Where a servo's flat lead leaves the case, it must neither chafe on the edge nor pull on its solder joints. The lead has three 1.1 mm cores side by side at 1.15 mm pitch; it passes through a 0.8 mm end wall by an opening 4.4 mm wide and 2.4 mm high, whose lower edge and sides come up last, with the bottom cover, as the case is closed, and behind the wall is a pocket 4.5 mm wide, 4.6 mm high and at least 1.5 mm deep. The wing bay is damp and may reach 60 °C; 20,000 are needed a year.

It has to bend with the lead and be squeezed by the case, so I mould it in TPE. The mould parts on the lead's plane, and a blade on a slide forms the flat passage.

The passage is 1.0 mm high for 1.1 mm cores, so it already grips lightly. The neck is 2.7 mm high in a 2.4 mm opening. Of those 2.7 mm, 1.7 are rubber, and round the 1.1 mm cores the closed case leaves it 2.4 - 1.1 = 1.3 mm. That compresses it by 0.4 / 1.7 = 24% and clamps the lead.

A flange 4.4 mm square and 0.7 mm thick sits behind the wall and takes a pull on the lead. Outside, the sleeve tapers over 7 mm from 6.0 x 3.2 to 4.8 x 2.3 mm, so that it grows softer toward the tip and spreads the bend. Its root is wider and higher than the opening and covers it.

The part in build123d (millimetres):

```python
"""Cable sleeve. Along +X from the case's end face, about the lead's centre line."""

import math
from build123d import *

CASE_L = 30.0
WALL = 0.8
DRAFT = 0.5
DECK_Z = 18.1


def lean(height):
    """How far a drafted wall moves over this height."""
    return height * math.tan(math.radians(DRAFT))


CORE_D, CORE_PITCH, LEAD_Z = 1.1, 1.15, 6.0
SLEEVE_TIP_X, SLEEVE_TIP, SLEEVE_ROOT = 21.9, (4.8, 2.3), (6.0, 3.2)  # width, height
NOTCH_W, NOTCH_H, NOTCH_R, FLANGE_T, FLANGE_H = 4.4, 2.4, 0.3, 0.7, 4.4
NECK_SQUEEZE, LEAD_GRIP = 0.3, 0.1  # the closed case squeezes the sleeve's neck onto the lead
END_FACE_X = CASE_L / 2 - lean(DECK_Z - LEAD_Z)  # the end wall where the lead leaves

with BuildPart() as sleeve:
    for x, (width, height) in ((0, SLEEVE_ROOT), (SLEEVE_TIP_X - END_FACE_X, SLEEVE_TIP)):
        with BuildSketch(Plane.YZ.offset(x)):
            RectangleRounded(width, height, 0.42 * height)
    loft(ruled=True)
    fillet(sleeve.faces().sort_by(Axis.X)[-1].edges(), 0.25)
    # neck in the wall's notch, flange behind the wall
    with BuildSketch(Plane.YZ):
        RectangleRounded(NOTCH_W, NOTCH_H + NECK_SQUEEZE, NOTCH_R)
    extrude(amount=-WALL - 0.05)
    with BuildSketch(Plane.YZ.offset(-WALL - 0.05)):
        RectangleRounded(NOTCH_W, FLANGE_H, NOTCH_R)
    extrude(amount=-FLANGE_T)
    with BuildSketch(Plane.YZ):
        SlotCenterToCenter(2 * CORE_PITCH, CORE_D - LEAD_GRIP)
    extrude(amount=SLEEVE_TIP_X, both=True, mode=Mode.SUBTRACT)

result = sleeve.part
```
